Outer half of a walking toy's right front leg. Datum: the leg's seam plane, with depth outward; y to the tail from the crank pin; z up from the floor, with the pin at z = 55.

- Inner shell: same outline at the seam. It has a screw tube at (-12.5, 10.7), meeting this part 5.3 mm inboard. Its 1.3 mm floor, 4.7 to 6 mm inboard, lies on the drive's hub at (0, 47), which is piloted for a 2.3 × 8 screw driven from outside.
- Cover cap: 21 mm across, centred at (0, 49.5). Hooks 7 mm wide, with outer faces 9.1 mm above and below its centre, grip 6.5 mm under its seat.
- Sole pad: 8 mm wide, centred on the seam, its neck from y = -23.5 to 3.5. Its 5 mm eye surrounds (-12.5, 10.7).
- Torso scoop: radius 23.7 mm at the seam, centred at (1, 45.7). The leg swings 8.2° each way and rises and falls 2 mm.
- Load: 37 N at the paw; 850 mm drops.
- 100,000 a year.

One screw at the hub should hold both shells to the drive. This half therefore has a 7 mm tube that crosses the seam and ends 4.7 mm inboard, on the inner shell's floor. The screw's head pulls that tube, the floor and the hub together.

The paw has a second screw. Its 4.7 mm post passes through the pad's eye before it meets the inner shell, so the pad can't be pulled out. A notch 4.1 mm deep in the sole takes this shell's half of the pad's width.

It is moulded in ABS with a 1.3 mm wall, for drops. The mould opens straight out from the seam, so the sculpted sides lean in toward the outside, and so do the flanks of the cuff.

The cap sits in a round recess of 21.15 mm, with its floor 9.3 mm out from the seam. The front sets this depth: the shell's surface is only about 9.85 mm out at y = -10.5. With a floor at 10.3 mm the recess would run out there, and the cap's edge would stand about 0.45 mm clear of the surface, where a fingernail can start to lift it. At 9.3 mm the edge lies about 0.55 mm sunk. Two windows lead the cap's hooks down to edges 6.5 mm below the floor, 2.8 mm from the seam, which the core can reach from inside. The crown ends below z = 67, and this keeps it inside the scoop when the leg is at its highest.

The model, in build123d:

```python
"""Front right outer shell."""

import math
from bisect import bisect
from functools import cache
from itertools import accumulate
from build123d import *

LEG_WALL = 1.3
THIN_WALL = 1.3
DRAFT, RIB_DRAFT, SHUT_OFF = 1, 0.6, 3
PAST = 2.5  # a sculpted skin runs this far past its parting plane
PILOT, CLEARANCE, COUNTERBORE = 1.9, 2.6, 5.0
BOSS_D, TUBE_D, TUBE_FLOOR, BOSS_SPIGOT = 4.7, 7, 1.4, 1.0
HUB_Z = 47
PLAY = 0.2
HUB_D, HUB_FLATS, HUB_END = 8, 6.4, 34
RECESS_X = 27
LEG_X, SOLE_Z, TOE_SPRING, WELT = 40, 3.6, 2, 1.6
PAW_SCREW, PAW_JOINT = (12.5, 10.7), 5.3  # from the crank pin toward the long end of the sole, and height; the two posts meet in the inner shell
LEGS = {
    "front": dict(
        rows=[(-30, -0.5, 11.5, -2.5, 13.8, 13.2, 3.6, 2.3, 2.6), (-31.5, 9.5, 12, 6.5, 14.2, 13.6, 3.6, 2.3, 2.6),
              (-29, 16.5, 11.5, 11.5, 13.8, 13.2, 3.2, 2.3, 2.5), (-21.5, 20.7, 10.7, 15.5, 12.8, 12.4, 2.7, 2.3, 2.4),
              (-15.2, 23.7, 10, 19.5, 11.8, 11.3, 2.4, 2.3, 2.4), (-12.5, 29.5, 10.5, 26.5, 11.3, 10.8, 2.4, 2.3, 2.4),
              (-13, 38, 14.8, 36, 12.4, 10, 2.4, 2.4, 2.5), (-15.5, 50, 19.3, 48, 13.8, 10, 2.4, 2.4, 2.5),
              (-12, 61.3, 15, 60.3, 11.4, 8, 2.3, 2.3, 2.4), (1.5, 66.7, 1.5, 66.7, -PAST, -PAST, 2, 2, 2)],
        spring=-TOE_SPRING, cap=2.5, button=(2.5, 17.5), screw=(-PAW_SCREW[0], PAW_SCREW[1]), toes=(8, 13),
        cuff=[(-24, 30.2), (-24, 25.2), (-7, 18.4), (17, 16), (17, 21), (-7, 23.2)], toe_cap=[(-17.5, 2), (-19.5, 12.5), (-28, 20.5)]),
    "rear": dict(
        rows=[(-7.5, -2.5, 29, -0.5, 13.8, 13.2, 3.2, 2.7, 2.6), (-8.8, 8.5, 29.8, 8.5, 14.2, 13.6, 3.2, 2.7, 2.6),
              (-6, 15, 29.5, 13.5, 13.8, 13.2, 2.9, 2.5, 2.5), (0, 18.5, 29, 17.5, 12.9, 12.6, 2.6, 2.5, 2.4),
              (2.8, 22.4, 28.3, 22.5, 12, 11.6, 2.4, 2.4, 2.4), (-1.7, 26.5, 27.5, 28.3, 12.3, 11, 2.4, 2.4, 2.4),
              (-12, 31.3, 25.3, 36, 13, 10.3, 2.4, 2.4, 2.5), (-18, 42.5, 22, 47.5, 13.6, 10, 2.4, 2.4, 2.5),
              (-12, 56, 14.5, 57.5, 11.3, 8, 2.3, 2.3, 2.3), (0.5, 62.3, 0.5, 62.3, -PAST, -PAST, 2, 2, 2)],
        spring=TOE_SPRING, cap=-1.5, button=(20, 18), screw=PAW_SCREW, toes=(7, 12),
        cuff=[(-4, 23.4), (-4, 19.4), (10, 17.8), (34, 17), (34, 22), (10, 22.8)], toe_cap=[(6.5, 2), (4, 11.5), (-5, 18.5)]),
}
CUFF_RISE, TOE_RISE, TOE_GROOVE_X = 1, 0.5, 7.5
CAP_D = 21
CAP_SEAT = 9.3  # the skin is only 9.85 out at the front of the cap
SNAP_R = 9.1
SNAP_W = 7
SNAP_T = 1.3
SNAP_L = 6.5
SNAP_BARB = 0.55
BUTTON_D, BUTTON_SEAT, CHEVRON = 8.4, 12.4, (16.3, 26.2, 1.3)  # the mark above a rear ankle: y, z and half height
LEG_BOSS_D = 23
PAD_W = 8
PAD_NECK = (-23.5, 3.5)
CUT = Mode.SUBTRACT


def tan(degrees):
    return math.tan(math.radians(degrees))


def polar(radius, degrees):
    return radius * math.cos(math.radians(degrees)), radius * math.sin(math.radians(degrees))


def outline(corners):
    """A face through corners (u, v) or (u, v, radius)."""
    face = Face(Wire.make_polygon([c[:2] for c in corners]))
    face = face if face.normal_at().Z > 0 else Face(Wire.make_polygon([c[:2] for c in corners[::-1]]))
    for u, v, radius in (c for c in corners if len(c) > 2):
        face = face.fillet_2d(radius, [face.vertices().sort_by_distance((u, v, 0))[0]])
    return face


def spun(plane, *steps):
    """A round shape about the plane's normal, through steps (height, diameter)."""
    with BuildPart() as p:
        with BuildSketch(Plane.YZ):
            add(outline([(0, steps[0][0]), *((d / 2, h) for h, d in steps), (0, steps[-1][0])]))
        revolve(axis=Axis.Z)
    return plane * p.solid()


def rod(at, *steps):
    """A round shape along x at (y, z), through steps (x, diameter)."""
    return spun(Plane((0, *at), x_dir=(0, 1, 0), z_dir=(1, 0, 0)), *steps)


def drafted(d, start, end, draft=RIB_DRAFT):
    """The two steps of a boss or bore that is d across at its start and widens toward its end."""
    return (start, d), (end, d + 2 * abs(end - start) * tan(draft))


def block(x0, x1, y0, y1, z0, z1):
    with BuildPart() as p:
        with Locations(((x0 + x1) / 2, (y0 + y1) / 2, (z0 + z1) / 2)):
            Box(abs(x1 - x0), abs(y1 - y0), abs(z1 - z0))
    return p.solid()


def prism(corners, start, end, draft=RIB_DRAFT, plane=Plane.YZ, grow=0):
    """An outline in the plane, carried from start to end; it widens by the draft on its way."""
    with BuildPart() as p:
        for at, wider in ((start, grow), (end, grow + abs(end - start) * tan(draft))):
            with BuildSketch(plane.offset(at)):
                add(outline(corners))
                if wider:
                    offset(amount=wider, kind=Kind.INTERSECTION)
        loft(ruled=True)
    return p.solid()


def oblong(u0, u1, v0, v1, *radius):
    return [(u0, v0, *radius), (u1, v0, *radius), (u1, v1, *radius), (u0, v1, *radius)]


def beneath(plane, draft):
    """All that lies under a plane which holds the x axis; toward +x its face falls by the draft."""
    with BuildPart() as p:
        with BuildSketch(Plane.XZ.offset(-150)):
            add(outline([(-20, 20 * tan(draft)), (80, -80 * tan(draft)), (80, -200), (-20, -200)]))
        extrude(amount=300)
    return plane * p.solid()


def row_at(rows, share):
    """The row that lies at a share of the way along a smooth curve through all rows; the last row is the tip."""
    beyond = [*rows[-2][2:4], *rows[-2][:2], -rows[-2][4] - 2 * PAST, *rows[-2][5:]]
    rows = [[2 * a - b for a, b in zip(*rows[:2])], *rows, beyond]
    steps = [math.dist(a[:4], b[:4]) for a, b in zip(rows, rows[1:])]
    run = [0, *accumulate(steps[1:-1])]
    k = min(max(bisect(run, share * run[-1]), 1), len(run) - 1)
    t, (g, h, i) = (share * run[-1] - run[k - 1]) / steps[k], steps[k - 1:k + 2]
    row = []
    for a, b, c, d in zip(*rows[k - 1:k + 3]):
        p, q = ((b - a) / g * h + (c - b) / h * g) / (g + h), ((c - b) / h * i + (d - c) / i * h) / (h + i)
        row.append((1 + 2 * t) * (1 - t) ** 2 * b + t * (1 - t) ** 2 * h * p + t * t * (3 - 2 * t) * c + t * t * (t - 1) * h * q)
    return row


def arch(row, count=14):
    """Points at even steps over one section, a superellipse whose sides lean in for draft."""
    y0, z0, y1, z1, depth, full0, full1 = row
    fine = []
    for k in range(121):
        (c, s), n = polar(1, 1.5 * k), full0 if k < 60 else full1
        r = (abs(c) ** n + abs(s) ** n) ** (-1 / n)
        across = (1 - r * c * (1 - 0.05 * r * s)) / 2
        fine.append(Vector((depth + PAST) * r * s - PAST, y0 + (y1 - y0) * across, z0 + (z1 - z0) * across))
    run = [0, *accumulate((b - a).length for a, b in zip(fine, fine[1:]))]
    spots = [(bisect(run, s := run[-1] * k / count) - 1, s) for k in range(1, count)]
    return [fine[0], *(fine[i] + (fine[i + 1] - fine[i]) * ((s - run[i]) / (run[i + 1] - run[i])) for i, s in spots), fine[-1]]


@cache
def skin(rows, inset=0, count=26):
    """The lofted surface of a half shell on the +x side, or the surface that lies an inset within it."""
    if inset:
        face = skin(rows)
        way = inset if face.normal_at(0.5, 0.5).X < 0 else -inset
        grid = [[face.position_at(u / 14, v / count) + way * face.normal_at(u / 14, v / count) for u in range(15)] for v in range(count + 1)]
    else:
        grid = [arch(row_at(rows, 0.992 * k / count)) for k in range(count + 1)]
    return Shell.make_loft([Wire([Edge.make_spline(points, parameters=list(range(15)))]) for points in grid]).faces()[0]


def pillow(rows, inset, limit):
    """The solid under a skin, within a limit that shuts its open end. With an inset it reaches past the parting plane."""
    room = limit.intersect(block(-0.4 * max(inset, 0), 70, -150, 150, -150, 200)).solids()[0]
    return min(room.split(skin(tuple(rows), inset), keep=Keep.ALL), key=lambda s: s.volume)


def meet(face, start, way):
    """Where a line first meets a skin, and the skin's outward normal there."""
    point, normal = face.find_intersection_points(Axis(start, way))[0]
    return point, normal if normal.X > 0 else -normal


def screw_tube(at, joint, top):
    """The tube in which a screw's head lies, from just past the joint up to the wall, and its stepped bore."""
    tube = rod(at, *drafted(TUBE_D, joint - BOSS_SPIGOT, top))
    bore = rod(at, (joint - BOSS_SPIGOT - 1, BOSS_D + 0.4), (joint, BOSS_D + 0.15), (joint, CLEARANCE),
               (joint + TUBE_FLOOR, CLEARANCE), *drafted(COUNTERBORE, joint + TUBE_FLOOR, top + 1))
    return tube, bore


def pilot_hole(at, mouth, end):
    """The hole that a screw cuts into, with a lead-in."""
    way = math.copysign(1, end - mouth)
    return rod(at, (mouth - 0.1 * way, PILOT + 0.7), *drafted(PILOT, mouth + 0.35 * way, end, -RIB_DRAFT))


def screw_boss(at, joint, top, depth):
    return rod(at, *drafted(BOSS_D, joint, top)), pilot_hole(at, joint, joint + depth)


def edges_at(shell, axis, level):
    """The edges that lie flat at one level."""
    return shell.edges().filter_by_position(axis, level - 0.01, level + 0.01)


def rim_of(shell, at):
    """Where the flat wall that lies nearest to a point meets the rest of a half shell."""
    return shell.faces().filter_by(GeomType.PLANE).sort_by_distance(at)[0].edges().filter_by_position(Axis.X, 1, 60)


def button(d, rim, crown, draft=SHUT_OFF):
    """A round button on z = 0: a drafted rim and a domed top."""
    with BuildPart() as p:
        with BuildSketch(Plane.XZ):
            with BuildLine():
                top = (d / 2 - rim * tan(draft), rim)
                Polyline((0, crown), (0, 0), (d / 2, 0), top)
                TangentArc((0, crown), top, tangent=(1, 0))
            make_face()
        revolve(axis=Axis.Z)
    return p.part


def sole(end, inset=0):
    """The sole rises toward the end that lies far from the crank; the pad under it keeps it off the floor."""
    return Plane((0, 0, SOLE_Z + inset), x_dir=(1, 0, 0), z_dir=(0, *polar(1, 90 + LEGS[end]["spring"])))


def leg_rows(end, inner):
    return [(*r[:4], r[4 + inner], r[6 + inner], r[8]) for r in LEGS[end]["rows"]]


def leg_skin(end, inner, inset=0):
    top = block(-20, 70, -60, 60, -30, 80).cut(beneath(sole(end, max(inset, 0)), -DRAFT)).solids()[0]
    return pillow(leg_rows(end, inner), inset, top)


def pad_notch(end):
    start, stop = sorted(v * math.copysign(1, -LEGS[end]["spring"]) for v in PAD_NECK)
    return sole(end) * prism(oblong(start - 0.05, stop + 0.05, -3, LEG_WALL + 0.6), PAD_W / 2 + 0.1, -1, SHUT_OFF)


def cap_windows(end, wall=0):
    """The two windows in a cap's seat, down which its hooks pass."""
    level, half, inner = HUB_Z + LEGS[end]["cap"], SNAP_W / 2 + 0.15 + wall, SNAP_R - SNAP_T - SNAP_BARB - PLAY + wall / 3
    span = (CAP_SEAT - SNAP_L, CAP_SEAT) if wall else (CAP_SEAT + 0.1, CAP_SEAT - SNAP_L - 0.1)
    return [prism(oblong(-half, half, level + way * inner, level + way * (SNAP_R + wall)), *span) for way in (1, -1)]


def chevron():
    y, z, half = CHEVRON
    point, normal = meet(skin(tuple(leg_rows("rear", False))), (0, y, z), (1, 0, 0))
    mark = [(0.35, 0), (0.35 - 1.6 * half, half), (-0.35 - 1.6 * half, half), (-0.35, 0), (-0.35 - 1.6 * half, -half), (0.35 - 1.6 * half, -half)]
    return prism(mark, -0.3, 0.5, 15, Plane(point, x_dir=Vector(0, 0, 1).cross(normal), z_dir=normal))


def toe_grooves(end, inner):
    # Each outer one has one steep flank and one that runs with the mould's pull
    face, (middle, top) = skin(tuple(leg_rows(end, inner)), -TOE_RISE), LEGS[end]["toes"]
    grooves = []
    for x, out in ((0.1, 0), (TOE_GROOVE_X, 1)):
        sections = []
        for z, deep in ((SOLE_Z - 1.5, 0.8), (middle, 0.8), (top, 0.7), (top + 3, -0.2)):
            y = min(point.Y for point, _ in face.find_intersection_points(Axis((x, -50, z), (0, 1, 0)))) + deep
            corners = [(x, y), (x + 4, y + 0.25), (x - 1.6, y - 3.2)] if out else [(-0.3, y + 0.1), (2, y - 1.6), (-0.3, y - 1.6)]
            sections.append(Wire.make_polygon([(*c, z) for c in corners]))
        grooves.append(Solid.make_loft(sections))
    return grooves


def leg_shell(end, inner):
    leg, hub, cap = LEGS[end], (0, HUB_Z), (0, HUB_Z + LEGS[end]["cap"])
    boss_face, socket_floor = LEG_X - RECESS_X - 0.5, LEG_X - HUB_END
    hub_joint, ring = socket_floor - THIN_WALL, BUTTON_SEAT - inner * 0.8
    paw_post, paw_hole = screw_tube(leg["screw"], PAW_JOINT, 16) if inner else screw_boss(leg["screw"], -PAW_JOINT, 16, 16)
    _, hub_hole = screw_tube(hub, -hub_joint, CAP_SEAT)
    with BuildPart() as room:  # all inner features
        add(leg_skin(end, inner, LEG_WALL))
        fillet(rim_of(room, (PAD_W, leg["screw"][0], SOLE_Z + LEG_WALL)), LEG_WALL / 2)
        if inner:
            add(rod(hub, *drafted(LEG_BOSS_D - 3.4, boss_face - LEG_WALL, 3, DRAFT)))
            add(rod(hub, *drafted(HUB_D + 3, hub_joint, 16, DRAFT)), mode=CUT)
            fillet(edges_at(room, Axis.X, boss_face - LEG_WALL), LEG_WALL / 2)
        else:
            add([rod(cap, *drafted(CAP_D + 2, CAP_SEAT - LEG_WALL, 16, 20)), rod(hub, *drafted(TUBE_D, -hub_joint, 16)),
                 *cap_windows(end, LEG_WALL)], mode=CUT)
        add([paw_post, rod(leg["button"], *drafted(BUTTON_D + 1.6, ring - LEG_WALL, 16, 20))], mode=CUT)
    with BuildPart() as p:
        add(leg_skin(end, inner))
        add(leg_skin(end, inner, -CUFF_RISE).intersect(prism(leg["cuff"], 18, -1, 1.5)).solids())
        foot, _, (toe_y, toe_z) = leg["toe_cap"]
        with BuildSketch(Plane.YZ.offset(-1)):  # the toe cap, and the welt round the sole
            with BuildLine():
                ThreePointArc(*leg["toe_cap"])
                Polyline((toe_y, toe_z), (toe_y - 12, toe_z), (toe_y - 12, foot[1]), foot)
            make_face()
            add(outline([(toe_y - 10, 0), (40, 0), *((y, SOLE_Z + WELT + y * tan(leg["spring"])) for y in (40, toe_y - 10))]))
        add(extrude(amount=20, mode=Mode.PRIVATE).intersect(leg_skin(end, inner, -TOE_RISE)).solids())
        add(rod(leg["button"], (5, BUTTON_D + 5), (ring, BUTTON_D + 3.8), (ring + 0.7, BUTTON_D + 2.4)))
        if inner:
            add(rod(hub, *drafted(LEG_BOSS_D, boss_face, 4.5, DRAFT)))
        add(room.part, mode=CUT)
        add([*toe_grooves(end, inner), pad_notch(end), rod(leg["button"], (ring, BUTTON_D + 0.1), (ring + 5, BUTTON_D + 0.8))], mode=CUT)
        add(Plane.YZ.offset(ring - 0.1) * Pos(leg["button"]) * button(BUTTON_D - 1.2, 0.8, 1.5, 10))
        if inner:
            add(hub_key(socket_floor, boss_face + 1, 0.05), mode=CUT)
            add([rod(hub, (0, CLEARANCE), (socket_floor + 1, CLEARANCE)), rod(hub, (boss_face - 0.5, HUB_FLATS), (boss_face + 0.1, HUB_D + 1))],
                mode=CUT)
        else:
            add([post.intersect(block(-10, 0, -50, 50, 0, 80)).solids()[0] for post in (rod(hub, *drafted(TUBE_D, -hub_joint, 16)), paw_post)])
            add([hub_hole, rod(cap, (CAP_SEAT, CAP_D + 0.15), (16, CAP_D + 0.8)), *cap_windows(end), *([chevron()] if end == "rear" else [])], mode=CUT)
        add(paw_hole, mode=CUT)
    return p.part


def hub_key(start, end, play=0):
    """The carrier's hub, round with two flats, which is narrowest at its start."""
    key = rod((0, HUB_Z), *drafted(HUB_D + 2 * play, start, end))
    return key.intersect(prism(oblong(-HUB_FLATS / 2 - play, HUB_FLATS / 2 + play, HUB_Z - 10, HUB_Z + 10), start, end)).solids()[0]


@cache
def make_front_outer_left():
    return leg_shell("front", False)


part = make_front_outer_left()

with BuildPart() as p:
    add(part.mirror(Plane.YZ))

result = p.part
```
